Needed: a pair of upright hangers for a camera of up to 0.4 kg, at the front of a folding quadcopter.

- The body is two level plates, 1.5 mm thick and 21 mm apart. Each has a round-ended slot for this part, 9.3 x 1.54 mm, running fore and aft.
- At the slot, the plates' front edge is 11.5 mm ahead of the slot's middle. Between the two hangers the plates jut out further, to 29.5 mm ahead of it.
- The camera's bracket is held between the two hangers with M3 screws. The owner must be able to shift it 20 mm in height and to choose between positions fore and aft.
- Without landing gear the nose rests on these parts, with the body's underside at least 12 mm off the ground.
- Outdoor use; no rattle.
- Quantity: 2,000 a year.

The camera weighs under 4 N, shared by two hangers, so a 1.5 mm sheet on edge is plenty. I rout it from phenolic laminate.

One 8 mm tab at top and bottom pushes into the body's slots. The part between the plates is 21.1 mm high, so they nip it by 0.1 mm. Ahead of the body the sheet drops 14.5 mm below the bottom plate, with its rear edge 1.3 mm clear of the plates' front edge. That drop gives the nose its foot.

Three slots, 3.2 mm wide and 6.5 mm apart, take the camera's screws and follow the front edge's 7 degree rake. Two are 30 mm long, which gives nearly 27 mm of adjustment to a bracket that crosses ahead of the plates' nose: at least 5 mm ahead of its screws in the front slots, and 12 mm in the middle ones. A bracket straight across would strike the bottom plate on the way. The rearmost is 15 mm, because a 30 mm one would break out through the rear edge.

Sideways the sheet is thin, and a hard landing on the nose can break it.

The part in FreeCAD (millimetres):

```python
"""Nose plate. Camera hanger, drawn flat about the middle between its tabs; Y is up in the frame."""

import math
import FreeCAD as App
import Part
from FreeCAD import Vector

PLATE = 1.5
GAP = 21  # clear height between the main plates
M3_CLEAR = 3.2
SCREW_SLOT = M3_CLEAR
FINE_R = 0.8  # hollow corner and reliefs, as the 1.5 mm burr leaves them
TIP_R = 0.6  # outer corners of the plates
LEAD_IN = 0.3  # on the tabs
BROW_X = 113
SHOULDER_HEIGHT = GAP + 0.1
NOSE_PLATE_X = 101.5
NOSE_TAB = 8
NOSE_PLATE_BACK = 9  # behind the tab's middle
NOSE_PLATE_REACH, NOSE_PLATE_DROP, NOSE_PLATE_RAKE = 37, 14.5, 7
NOSE_PLATE_CLEAR = 1.3  # from the bottom plate's edge
NOSE_SLOT_TOP, NOSE_SLOT_PITCH, NOSE_SLOT_LENGTHS = 3, 6.5, (30, 30, 15)  # for the camera's screws


def rounded_corners(corners, inner_r, outer_r):
    """An arc (start, middle, end) for each hollow and pointed corner of an anticlockwise polygon."""
    points = [Vector(x, y, 0) for x, y in corners]
    arcs = []
    for a, b, c in zip(points[-1:] + points, points, points[1:] + points[:1]):
        r = outer_r if (b - a).cross(c - b).z > 0 else inner_r
        u, v = (a - b).normalize(), (c - b).normalize()
        half = u.getAngle(v) / 2
        setback = r / math.tan(half)
        middle = b + (u + v).normalize() * (r / math.sin(half) - r)
        arcs.append((b + u * setback, middle, b + v * setback))
    return arcs


def relief(x, side):
    """The burr's relief at a tab's root, which lets the shoulder seat."""
    y = SHOULDER_HEIGHT / 2
    return (Vector(x + side * FINE_R, side * y, 0),
            Vector(x, side * (y - FINE_R), 0),
            Vector(x - side * FINE_R, side * y, 0))


def cut_out(arcs):
    """A plate whose outline is the arcs, joined in turn by straight lines."""
    edges = []
    for arc, following in zip(arcs, arcs[1:] + arcs[:1]):
        edges.append(Part.Arc(*arc).toShape())
        edges.append(Part.LineSegment(arc[2], following[0]).toShape())
    return Part.Face(Part.Wire(edges)).extrude(Vector(0, 0, PLATE))


top, bottom = SHOULDER_HEIGHT / 2, -GAP / 2 - PLATE - NOSE_PLATE_DROP
heel = BROW_X - NOSE_PLATE_X + NOSE_PLATE_CLEAR
toe = NOSE_PLATE_REACH - (top - bottom) * math.tan(math.radians(NOSE_PLATE_RAKE))
edge = rounded_corners([
    (-NOSE_PLATE_BACK, -top), (heel, -top), (heel, bottom), (toe, bottom), (NOSE_PLATE_REACH, top), (-NOSE_PLATE_BACK, top),
], FINE_R, TIP_R)

tab_x, tab_y = NOSE_TAB / 2, GAP / 2 + PLATE
tabs = rounded_corners([(-tab_x, -tab_y), (tab_x, -tab_y), (tab_x, tab_y), (-tab_x, tab_y)], FINE_R, LEAD_IN)
root = tab_x + FINE_R

plate = cut_out(
    edge[:1]
    + [relief(-root, -1)] + tabs[:2] + [relief(root, -1)]
    + edge[1:5]
    + [relief(root, 1)] + tabs[2:] + [relief(-root, 1)]
    + edge[5:]
)

r = SCREW_SLOT / 2
for k, length in enumerate(NOSE_SLOT_LENGTHS, 1):
    slot = cut_out([
        (Vector(length - r, -r, 0), Vector(length, 0, 0), Vector(length - r, r, 0)),
        (Vector(r, r, 0), Vector(0, 0, 0), Vector(r, -r, 0)),
    ])
    slot_top = Vector(NOSE_PLATE_REACH - k * NOSE_SLOT_PITCH - SCREW_SLOT / 2, top - NOSE_SLOT_TOP, 0)
    slot.Placement = App.Placement(slot_top, App.Rotation(Vector(0, 0, 1), -90 - NOSE_PLATE_RAKE))
    plate = plate.cut(slot)

result = plate
Part.show(result)
```
